Lower half of a model aeroplane's pod, bonded to plywood frames and an upper half. x is left, y aft of the nose, z up from the seam; mm.

- Outside half width / depth: y 172 (cowl joint) 82/103; 300 to 450 88/107; 560 85/104; 630 76/90; 700 57/64; 822 18/19, clear of a flexing 25 mm boom.
- Rim clears sleeves, 26.4 diameter at y 450, z 0 and 9.4 at y 560, z −3; wing leads at y 493, z −3; a link key at y 612, z 2; a plug 16 x 8 at y 695, left.
- Belly passes: gear plate 84 x 48 at y 268; camera bracket 25 x 22 at y 218; view for a 46 lens at x 2, y 496; cooling air and two servos, 46 long, at y 618; 3 mm aerial at x −46.5, y 345; 5.5 screw head at y 746.
- Right side passes an 11 screw head at y 496, z −45.
- 380 Pa air pressure. 200 yearly.

This is a deep, doubly curved skin with little load of its own, since the frames carry the forces. ABS sheet drawn into a hollow tool suits 200 a year, and puts the tool's accuracy on the outside, where cowl and upper half must match. The wall is 1 mm. The sides lean 1.5° so that the shell leaves the tool.

All openings are routed or drilled afterwards. The gear plate gets 88 x 53 mm and the bracket 29 x 28 mm, both with 3.5 mm corners that a 6 mm cutter can make. The lens looks through a rounded opening of 58 mm, which leaves at least 4 mm round it. The cooling outlet is 66 x 60 mm, so the servos come out through it.

Holes of 14 mm and 8 mm admit the two screws with their keys, and another of 8 mm passes the aerial. Square notches in the rim clear the sleeves by 0.4 to 0.8 mm. The rim stops 0.09 mm below the seam plane, half the bond line.

The part in build123d (millimetres):

```python
"""Lower shell."""

import functools
import math
from bisect import bisect
from itertools import accumulate
from build123d import *

AXLE_Y = 230
AXLE_Z = -272
PLAY = 0.2
SEAM = 0.18
POD = [
    (58, 38, -44, 34, 2.1),
    (68, 52, -64, 47, 2.4),
    (85, 64, -81, 58, 2.8),
    (110, 73, -93, 68, 3.1),
    (150, 80, -101, 78, 3.3),
    (210, 85, -105, 85, 3.3),
    (300, 88, -107, 90, 3.3),
    (450, 88, -107, 94, 3.3),
    (560, 85, -104, 95, 3.2),
    (630, 76, -90, 88, 3),
    (700, 57, -64, 66, 2.7),
    (770, 34, -36, 37, 2.3),
    (830, 16, -16, 16, 2),
    (840, 13, -13, 13, 2),  # run-out of the mould
]
COWL_Y = 172
POD_END = 822
WALL, DRAFT = 1, 1.5
PLY = 3
BAY_HALF = 39
SIDE_X = BAY_HALF + PLY
FLOOR_Z = -85
GEAR_PLATE = (48, 9)
XT60 = (15.6, 8.2)
ARMING_Y = 695
FPV_Y = 218
CAMERA = (56, 56, 50)
CAMERA_Y = 496
LENS_D = 46
CAMERA_SCREW_Z = 25
DAMPER_H = 15
CAMERA_PLATE_T = 1.5
OUTLET, OUTLET_Y = (66, 60), 618  # the tail servos are screwed in and come out through it
VIDEO_Y = 345
VIDEO = (9, 38, 28)
ROOT_X = 116
JOINER_Y = 450
SLEEVE_D = 26.4
PLUG_Y = 493
PIN_Y = 560
ROOT_FITTING_Z = -3
PIN_SLEEVE_D = 9.4
TAIL_SERVO_AT = (5.1, 612, -8)
BOOM_SCREW_Y = 746
LEAF_RAKE = 13
LEAF_Z = -109
sin = lambda a: math.sin(math.radians(a))
cos = lambda a: math.cos(math.radians(a))
tan = lambda a: math.tan(math.radians(a))
HIGH = (Align.CENTER, Align.CENTER, Align.MAX)
LEAF_DROP = (LEAF_Z - AXLE_Z) / cos(LEAF_RAKE)
LEAF = Pos(0, AXLE_Y + LEAF_DROP * sin(LEAF_RAKE), LEAF_Z) * Rot(-LEAF_RAKE, 0, 0)
FLIP = Rot(180, 0, 0)


def pod_row(y):
    """The pod's row at any station, on curves that never overshoot the given ones."""
    rates = [[(v - u) / (b[0] - a[0]) for u, v in zip(a, b)] for a, b in zip(POD, POD[1:])]
    slopes = [rates[0], *([2 * p * q / (p + q) if p * q > 0 else 0 for p, q in zip(a, b)] for a, b in zip(rates, rates[1:])), rates[-1]]
    k = min(max(bisect([row[0] for row in POD], y) - 1, 0), len(POD) - 2)
    h = POD[k + 1][0] - POD[k][0]
    t = (y - POD[k][0]) / h
    return [(1 + 2 * t) * (1 - t) ** 2 * a + t * (1 - t) ** 2 * h * p + t * t * (3 - 2 * t) * b + t * t * (t - 1) * h * q
            for a, b, p, q in zip(POD[k], POD[k + 1], slopes[k], slopes[k + 1])][1:]


def pod_size(y, inset=0.0):
    """Half width, keel, crown and fullness, inset square to the skin."""
    row, behind = pod_row(y), pod_row(y + 0.1)
    return [*(row[i] + way * inset * math.hypot(1, (behind[i] - row[i]) / 0.1) for i, way in enumerate((-1, 1, -1))), row[3]]


def pod_arch(y, side, inset=0.0):
    """The upper (1) or lower (-1) half of the pod's section, from +x to -x."""
    half, keel, crown, n = pod_size(y, inset)
    high = crown if side > 0 else keel
    lean = tan(DRAFT) * abs(high)
    turns = [k * 180 / 400 for k in range(401)]
    rise = [abs(sin(t)) ** (2 / n) if 0 < t < 180 else 0 for t in turns]
    fine = [Vector((half - lean * r) * math.copysign(abs(cos(t)) ** (2 / n), cos(t)), y, high * r) for t, r in zip(turns, rise)]
    run = [0, *accumulate((b - a).length for a, b in zip(fine, fine[1:]))]
    spots = [(bisect(run, s := run[-1] * k / 12) - 1, s) for k in range(1, 12)]
    points = [fine[0], *(fine[i] + (fine[i + 1] - fine[i]) * ((s - run[i]) / (run[i + 1] - run[i])) for i, s in spots), fine[-1]]
    ways = [Vector(-lean, 0, way * high).normalized() * (run[-1] / 12) for way in (1, -1)]
    return Edge.make_spline(points, ways, parameters=list(range(13)), scale=False)


def pod_section(y, inset=0.0, side=0, skirt=0.0):
    """The whole section, or one half with a skirt that runs past the seam."""
    if not side:
        return Wire([pod_arch(y, 1, inset), pod_arch(y, -1, inset)])
    arch = pod_arch(y, side, inset)
    a, b, down = arch @ 0, arch @ 1, Vector(0, 0, -side * skirt)
    return Wire([arch, *Wire.make_polygon([b, b + down, a + down, a] if skirt else [b, a], close=False).edges()])


@functools.cache
def pod_body(inset=0.0, side=0, skirt=0.0):
    """The pod behind the cowl, a little longer than the shells."""
    first, last = COWL_Y - 10, POD[-1][0]
    return Solid.make_loft([pod_section(first + (last - first) * k / 20, inset, side, skirt) for k in range(21)])


def windows(*boxes, r=6, mode=Mode.SUBTRACT):
    """Round-cornered rectangles (x0, x1, y0, y1) in the current sketch."""
    for x0, x1, y0, y1 in boxes:
        with Locations(((x0 + x1) / 2, (y0 + y1) / 2)):
            if r:
                RectangleRounded(abs(x1 - x0), abs(y1 - y0), r, mode=mode)
            else:
                Rectangle(abs(x1 - x0), abs(y1 - y0), mode=mode)


def around(x, y, w, h):
    return (x - w / 2, x + w / 2, y - h / 2, y + h / 2)


NOTCHES = [  # in the seam: sides, from, to, bottom, top
    ("wing lead", (1, -1), PLUG_Y - 12, PLUG_Y + 12, -10, 4),
    ("joiner sleeve", (1, -1), *around(JOINER_Y, 0, SLEEVE_D + 1.6, SLEEVE_D + 0.8)),
    ("pin sleeve", (1, -1), *around(PIN_Y, ROOT_FITTING_Z, PIN_SLEEVE_D + 1.6, PIN_SLEEVE_D + 0.8)),
    ("key to the tail link", (1, -1), TAIL_SERVO_AT[1] - 5, TAIL_SERVO_AT[1] + 5, -2, 6),
    ("arming plug", (1,), *around(ARMING_Y, 0, XT60[0] + 4, XT60[1] + 3)),
]
BELLY_R = 3.5
BELLY_OPENINGS = [
    ("gear plate", around(0, LEAF.position.Y + 1, 2 * SIDE_X + 4, GEAR_PLATE[0] + 5), BELLY_R),
    ("FPV camera", around(0, FPV_Y, 29, 28), BELLY_R),
    ("lens", around(0, CAMERA_Y, LENS_D + 12, LENS_D + 12), 20),
    ("cooling outlet", around(0, OUTLET_Y, *OUTLET), 12),
]
CAMERA_PLATE = Pos(0, CAMERA_Y, FLOOR_Z + DAMPER_H) * Rot(0, 0, 90)  # its flange on the right
CAMERA_SCREW = CAMERA_PLATE * Pos(0, CAMERA[1] / 2 + CAMERA_PLATE_T, CAMERA_SCREW_Z) * Rot(-90, 0, 0)
BELLY_HOLES = [  # place outside the shell, with z outward, and diameter: key to the camera screw, key to the boom screw, video aerial
    (CAMERA_SCREW * Pos(0, 0, 60), 14),
    (Pos(0, BOOM_SCREW_Y, -52) * FLIP, 8),
    (Pos(-SIDE_X - VIDEO[0] / 2, VIDEO_Y, -110) * FLIP, 8),
]
BELLY_HOLE_DEPTH = 16
side = -1
openings = BELLY_OPENINGS
drills = BELLY_HOLES

with BuildPart() as shell:
    add(pod_body(0, side, 3))
    add(pod_body(WALL, side, 4), mode=Mode.SUBTRACT)
    with Locations((0, COWL_Y + PLAY, side * SEAM / 2)):
        Box(300, POD_END - COWL_Y - PLAY, 200, align=(Align.CENTER, Align.MIN, Align.MIN if side > 0 else Align.MAX), mode=Mode.INTERSECT)
    with BuildSketch(Plane.XY.offset(side * 40)):
        for _, box, r in openings:
            windows(box, r=r, mode=Mode.ADD)
    extrude(amount=side * 100, mode=Mode.SUBTRACT)
    for hand in (1, -1):
        with BuildSketch(Plane.YZ):
            windows(*[box for _, hands, *box in NOTCHES if hand in hands], r=0, mode=Mode.ADD)
        extrude(amount=hand * ROOT_X, mode=Mode.SUBTRACT)
    for place, d in drills:
        with Locations(place):
            Cylinder(d / 2, BELLY_HOLE_DEPTH, align=HIGH, mode=Mode.SUBTRACT)

result = shell.part
```
